This part joins a walking toy's two hips to its torso frame. Origin on the body's midline, at the height of the hip yokes' backs; y back, z up; mm.

The yokes bear from below at x ±17, y −2. From each centre, M2 screws lie at (4.5, −4.5) and (−4.5, 4.5), 1.5 mm pegs at the other two corners, and a 4.2 x 9 lead sleeve, long in y, stands up in the middle. The torso frame grips faces at y −16.8 and 15.2, with M2 screws at x ±17.5, z 52.5; its deck is at z 58.8, and between x ±9.2 the neck servo hangs through it to z 56.3, out past the front face. Waist shells screw to the same faces at x ±17.5, z 12.5.

A 25 mm wide socket board sits on 4 mm spacers at x ±5, y 2.3 and sticks out behind to y 17.3. A power button, 16.2 mm over its nut's corners, comes in from the rear at z 24. Leads leave forward. Falling forward, the robot puts about 125 N fore and aft through this part. 30,000 a year.

Two faces and a floor make a tall U, stamped from 1.21 mm 5052-H32 aluminium. Board, button and leads need a way through, so each upright has a window 26.4 mm wide and 42 high. That leaves four strips 7.8 mm wide.

The fall decides the rest. Each strip would carry 31 N and bend over 42 mm: 31 x 21 / 1.9 mm³ = 343 MPa, and the alloy yields at about 193. So each strip has a flange folded inward along its outer edge. At mid-depth the rear flanges lap 7 mm over the front ones, with two M2 screws a side. The U becomes a box that takes the shear in its sides. I estimate 170 MPa in the strips then, to be proved by a drop test.

The floor has slots 0.1 mm clear of the lead sleeves and holes for the pegs. Threads are cut in collars drawn 0.9 mm high.

CAD program (FreeCAD, mm):

```python
"""Pelvis. The solid stands on the brief's datum. Of the constants, SHOULDER, HIP_ROLL and TORSO_Z count z from the ground,
the other levels from the torso's underside, 34 mm above the datum."""

import math

import FreeCAD as App
import Part
from FreeCAD import Vector

PLAY = 0.1
YOKE_BACK = 20
PATTERN = 4.5
LEAD_SLOT = (7, 2.2)
LINER = 1
YOKE_SCREWS = [(PATTERN, PATTERN), (-PATTERN, -PATTERN)]  # across the yoke and along its axis, which points forward here
YOKE_PEGS = [(PATTERN, -PATTERN), (-PATTERN, PATTERN)]
M2 = 2
CLEAR = 2.3
PILOT = 1.6
SHEET = BEND_R = 1.21
SETBACK = SHEET + BEND_R
EAR_GAP = 0.05
COLLAR = 0.9  # drawn round each tapped hole
CROSS_RISE = 13
SHOULDER = Vector(67, 2.7, 295)
HIP_ROLL = Vector(17, -2, 202)
TORSO_Z = 256
ARM_Z = SHOULDER.z - TORSO_Z
WAIST_SCREW = (17.5, -21.5)
DECK_Z = ARM_Z - CROSS_RISE  # the frame's top
FRAME_FRONT = -18
FRAME_REAR = 16.4
LEG_HALF = 21
PELVIS_HALF = 24
RIB_Z, LAP_Z, LAP, LAP_SCREWS = (-18, 8), (-15.5, -3), 7, (-12.3, -6.2)  # the pelvis's flanges: where they are bent, where they lap and by how much
PELVIS_Z = HIP_ROLL.z + YOKE_BACK - TORSO_Z
LEG_SCREW = (17.5, 18.5)
PORT_BOARD_Y = 2.3
PORT_BOARD_HOLES = [(-5, 0), (5, 0)]


def box(a0, a1, b0, b1, r=0):
    return [(a0, b0, r), (a1, b0, r), (a1, b1, r), (a0, b1, r)]


def slot(a, b, grow=0):
    return box(-a / 2 - grow, a / 2 + grow, -b / 2 - grow, b / 2 + grow, min(a, b) / 2 + grow - 0.01)


def both(half):
    """The corners of an outline that is symmetric in its first coordinate."""
    return [*half, *((-a, *rest) for a, *rest in reversed(half))]


def bends_of(corners):
    """For each corner: its place, its radius, the ways in and out, and the angle that the outline turns by."""
    spots = [Vector(c[0], c[1], 0) for c in corners]
    for k, (spot, corner) in enumerate(zip(spots, corners)):
        into, out = (spot - spots[k - 1]).normalize(), (spots[(k + 1) % len(spots)] - spot).normalize()
        yield spot, corner[2] if len(corner) > 2 else 0, into, out, math.atan2(into.cross(out).z, into.dot(out))


def outline(corners):
    """A face through corners (a, b, radius), square to z."""
    arcs = []
    for spot, r, into, out, turn in bends_of(corners):
        run, sag = r * math.tan(abs(turn) / 2), r / math.cos(turn / 2) - r
        arcs.append([spot - into * run, spot + (out - into).normalize() * sag, spot + out * run] if r else [spot])
    edges = []
    for arc, following in zip(arcs, arcs[1:] + arcs[:1]):
        if len(arc) == 3:
            edges.append(Part.Arc(*arc).toShape())
        if (following[0] - arc[-1]).Length > 1e-6:
            edges.append(Part.LineSegment(arc[-1], following[0]).toShape())
    return Part.Face(Part.Wire(edges))


class Panel:
    def __init__(self, corners, holes=(), taps=(), windows=(), flanges=()):
        self.corners = corners
        self.holes = holes
        self.taps = taps
        self.windows = windows
        self.flanges = flanges


class Flange:
    def __init__(self, way, at, span, panel, angle=90):
        self.way = way
        self.at = at
        self.span = span
        self.panel = panel
        self.angle = angle


def setback(angle):
    return SETBACK * math.tan(math.radians(angle) / 2)


def toward(plane, way, distance):
    """The placement at a distance from a panel's origin, with y pointing that way."""
    turn = App.Placement(Vector(0, 0, 0), App.Rotation(Vector(0, 0, 1), way - 90))
    return plane * turn * App.Placement(Vector(0, distance, 0), App.Rotation())


def panels(panel, plane=App.Placement()):
    """Each panel of a sheet piece, with the placement of its outer face."""
    yield panel, plane
    for flange in panel.flanges:
        fold = App.Placement(Vector(0, 0, 0), App.Rotation(Vector(1, 0, 0), flange.angle))
        yield from panels(flange.panel, toward(plane, flange.way, flange.at) * fold)


def yoke_holes(along_x=True):
    """The holes of a web that a yoke's back is screwed to, with the yoke's axis along the web's x or y."""
    screws, pegs = (YOKE_SCREWS, YOKE_PEGS) if along_x else (YOKE_PEGS, YOKE_SCREWS)
    return dict(taps=screws, holes=[(x, y, PILOT) for x, y in pegs], windows=[slot(*LEAD_SLOT[::1 if along_x else -1], LINER + PLAY)])


PELVIS_Y = (FRAME_FRONT + SHEET, FRAME_REAR - SHEET)
LAP_Y = sum(PELVIS_Y) / 2


def pelvis_leg(outer):
    """Both strips of a leg are flanged inward. The rear leg's flanges lap over the front leg's and are screwed to them, which shuts the U to a box."""
    high, rise = DECK_Z - SETBACK - 0.3 - PELVIS_Z, lambda x, z: [(s * x, z - PELVIS_Z) for s in (1, -1)]
    (low, top), (lap_low, lap_top), screws = ([z - PELVIS_Z for z in levels] for levels in (RIB_Z, LAP_Z, LAP_SCREWS))
    half, middle = LEG_HALF + outer * (SHEET + EAR_GAP), PELVIS_Y[1] - LAP_Y
    gusset = [(low, SETBACK, 0), (top, SETBACK, 0), (top, 5, 1), (lap_top, middle + LAP / 2, 2), (lap_low, middle + LAP / 2, 2), (low, 5, 1)]
    fixings = lambda s: dict(holes=[(-s * z, middle, CLEAR) for z in screws]) if outer else dict(taps=[(-s * z, middle) for z in screws])
    flanges = [Flange(90 - 90 * s, half + SETBACK, sorted((-s * low, -s * top)), Panel([(-s * z, y, r) for z, y, r in gusset], **fixings(s))) for s in (1, -1)]
    step = [(LEG_HALF, low), (half, low), (half, top), (LEG_HALF, top)] if outer else []
    return Panel(both([(LEG_HALF, SETBACK), *step, (LEG_HALF, high, 2), (11, high, 1), (11, high - 4.5, 1)]),
                 taps=[*rise(*LEG_SCREW), *rise(*WAIST_SCREW)], windows=[box(-13.2, 13.2, 3.9, 46, 1.5)], flanges=flanges)


def pelvis():  # a tall U from the hip yokes up to the frame
    hips = [(s * HIP_ROLL.x, HIP_ROLL.y) for s in (1, -1)]
    pattern = yoke_holes(along_x=False)
    return Panel(box(-PELVIS_HALF, PELVIS_HALF, PELVIS_Y[0] + SETBACK, PELVIS_Y[1] - SETBACK),
                 [(cx + x, cy + y, d) for cx, cy in hips for x, y, d in pattern["holes"]],
                 [*((cx + x, cy + y) for cx, cy in hips for x, y in pattern["taps"]), *((x, PORT_BOARD_Y + y) for x, y in PORT_BOARD_HOLES)],
                 [[(cx + x, cy + y, r) for x, y, r in pattern["windows"][0]] for cx, cy in hips],
                 flanges=[Flange(90, PELVIS_Y[1], (-LEG_HALF, LEG_HALF), pelvis_leg(outer=True)), Flange(270, -PELVIS_Y[0], (-LEG_HALF, LEG_HALF), pelvis_leg(outer=False))])


base = pelvis()

pieces = []
for panel, plane in panels(base):
    sheet = outline(panel.corners).extrude(Vector(0, 0, SHEET))
    if panel.taps:
        sheet = sheet.fuse([Part.makeCylinder((M2 + SHEET) / 2, COLLAR, Vector(x, y, SHEET)) for x, y in panel.taps])
    cuts = [outline(window).extrude(Vector(0, 0, SHEET)) for window in panel.windows]
    for x, y, d in [*panel.holes, *((x, y, M2) for x, y in panel.taps)]:
        cuts.append(Part.makeCylinder(d / 2, SHEET + COLLAR, Vector(x, y, 0)))
    pieces.append(sheet.cut(cuts).transformed(plane.toMatrix()))
    for flange in panel.flanges:
        edge = toward(plane, flange.way, flange.at - setback(flange.angle))
        corners = [Vector(a, 0, b) for a, b, r in box(*flange.span, 0, SHEET)]
        profile = Part.Face(Part.makePolygon([*corners, corners[0]]))
        bend = profile.revolve(Vector(0, 0, SETBACK), Vector(1, 0, 0), flange.angle)
        pieces.append(bend.transformed(edge.toMatrix()))

result = pieces[0].multiFuse(pieces[1:]).removeSplitter()
Part.show(result)
```
